- Outer right wall of a bookcase cabinet, from its steel base to the underside of its top; 300 a year.
- Datum: front edge of the inner face, level with the lowest floor. x runs outward, y back, z up.
- Base carries it at z = −16. The top rests on it at z = 1,636, ends at x = 16, and has 8 mm pins 20 long at x = 8, y = 40, 200, 360.
- Four level boards end on it at z = −8, 405, 818, 1,231, each with 8 mm pins 10 long at y = 48, 208, 368.
- Back sheet: 6 thick, rear face at y = 400, reaching x = 11.5. Its 3 mm screws stand at x = 5, at z = 198.5, 611.5, 1,024.5, 1,437.5 and 150 either side of each.
- Hinge plates: 3.5 mm screws at y = 53, z = 891.5, 923.5, 1,125.5, 1,157.5.
- Drawer slides: 4 mm screws at y = 55, 183, 279, z = 88 and 285.
- Each of the three upper boards brings 100 N; the drawers together 100 N.
- The back's edge must be hidden from the side.

This wall is mostly a carrier of accurately placed holes, so I make it from one flat acacia panel, 1,652 × 400 × 16, and bore all the face holes on the router in one setting. The grain runs upright, which keeps the height constant and the shelf positions true.

At 16 thick, the pin holes are 10.5 deep and leave 5.5 mm of wood under the outside face. Hinge pilots leave 2.5 mm and slide pilots 3 mm. The load is small: 400 N on an area of 16 × 400 is under 0.1 MPa.

A rebate 12 wide and 6 deep runs the full height of the rear edge. It takes the back sheet with 0.5 mm of play and leaves a 4 mm lip that hides the sheet from the side. The three holes in the upper end are bored in a jig, 22 deep. The outer upright edges are rounded to 1.5 mm.

The part in OpenSCAD (millimetres):

```openscad
// Right side.

$fn = 96;

DEPTH = 400;
HEIGHT = 1800;
BASE_H = 132;
PANEL = 16;
ROWS = 4;
EASE = 1.5;  // radius of the outer edges; the others are broken by sanding
LEFT = -1;
RIGHT = 1;
FLOOR_Z = BASE_H + PANEL;
INNER_H = HEIGHT - PANEL - FLOOR_Z;
SIDE_H = INNER_H + PANEL;
BOTTOM_Z = -PANEL / 2;
ROW_PITCH = SIDE_H / ROWS;
CUBBY_H = ROW_PITCH - PANEL;
ROW_Z = [for (row = [0 : ROWS - 1]) row * ROW_PITCH + CUBBY_H / 2];  // middles of the cubbies, above their lowest floor
SHELF_Z = [for (row = [1 : ROWS - 1]) row * ROW_PITCH - PANEL / 2];
DOWEL_D = 8;
DOWEL_Y = [40, 200, 360];
FACE_BORE = 10.5;
END_BORE = 22;
STAGGER = 8;  // the level boards' dowels stand this much further back than those in the top end
PLY = 6;
REBATE = 12;
INNER_D = DEPTH - PLY;
BACK_SCREW_IN = 5;  // from the inner faces of the sides and the top
RIM_SCREWS = [-150, 0, 150];  // from the middle of a cubby's edge, round the carcass
RIM_Z = [for (z = ROW_Z, step = RIM_SCREWS) z + step];
BACK_PILOT = [2.1, 15];
HINGE_PILOT = [2.5, 13.5];
SLIDE_PILOT = [2.8, 13];
GAP = 3;
DOORS = [[LEFT, 3, 85], [RIGHT, 2, 90], [LEFT, 0, 87]];  // hinged side, row, how far it stands open
HINGE_Z = [-117, 117];
PLATE_SCREWS = [[37, -16], [37, 16]];
OUTER_SCREWS_Y = [37, 165, 261];
SLIDE_SETBACK = 2;  // from the back of the drawer front
SLIDE_Z = 85;  // from the lower edge of the drawer front
FRONT_H = (CUBBY_H - 3 * GAP) / 2;
DRAWER_Z = [GAP + FRONT_H + GAP, GAP];  // lower edges of the upper and the lower front
eps = 0.01;

face_dowels = [for (y = DOWEL_Y, z = concat([BOTTOM_Z], SHELF_Z)) [y + STAGGER, z]];
hinges = [for (door = DOORS) if (door[0] == RIGHT) for (z = HINGE_Z) ROW_Z[door[1]] + z];
plate_screws = [for (z = hinges, screw = PLATE_SCREWS) [PANEL + screw[0], z + screw[1]]];
slide_screws = [for (y = OUTER_SCREWS_Y, z = DRAWER_Z) [PANEL + SLIDE_SETBACK + y, z + SLIDE_Z]];

// Cylinders that reach from a face into the panel, along the face's own z
module bores(points, d, depth) {
    for (p = points)
        translate([p[0], p[1], -eps])
            cylinder(d = d, h = depth + eps);
}

// Points on the inner face are [y, z]
module inner_face() {
    rotate([90, 0, 90]) children();
}

// Points on the top end are [x, y]
module top_end() {
    translate([0, 0, INNER_H]) mirror([0, 0, 1]) children();
}

// Points on the rebate's face are [x, z]
module rebate_face() {
    translate([0, INNER_D, 0]) rotate([90, 0, 0]) children();
}

module profile() {
    difference() {
        hull() {
            square([PANEL - EASE, DEPTH]);
            for (y = [EASE, DEPTH - EASE])
                translate([PANEL - EASE, y]) circle(r = EASE);
        }
        translate([-eps, INNER_D]) square([REBATE + eps, PLY + eps]);
    }
}

difference() {
    translate([0, 0, -PANEL]) linear_extrude(height = SIDE_H) profile();

    // The dowel holes in the inner face, for the level panels that end on it, and in the top end
    inner_face() bores(face_dowels, DOWEL_D, FACE_BORE);
    top_end() bores([for (y = DOWEL_Y) [PANEL / 2, y]], DOWEL_D, END_BORE);

    rebate_face() bores([for (z = RIM_Z) [BACK_SCREW_IN, z]], BACK_PILOT[0], BACK_PILOT[1]);

    inner_face() bores(plate_screws, HINGE_PILOT[0], HINGE_PILOT[1]);

    inner_face() bores(slide_screws, SLIDE_PILOT[0], SLIDE_PILOT[1]);
}
```
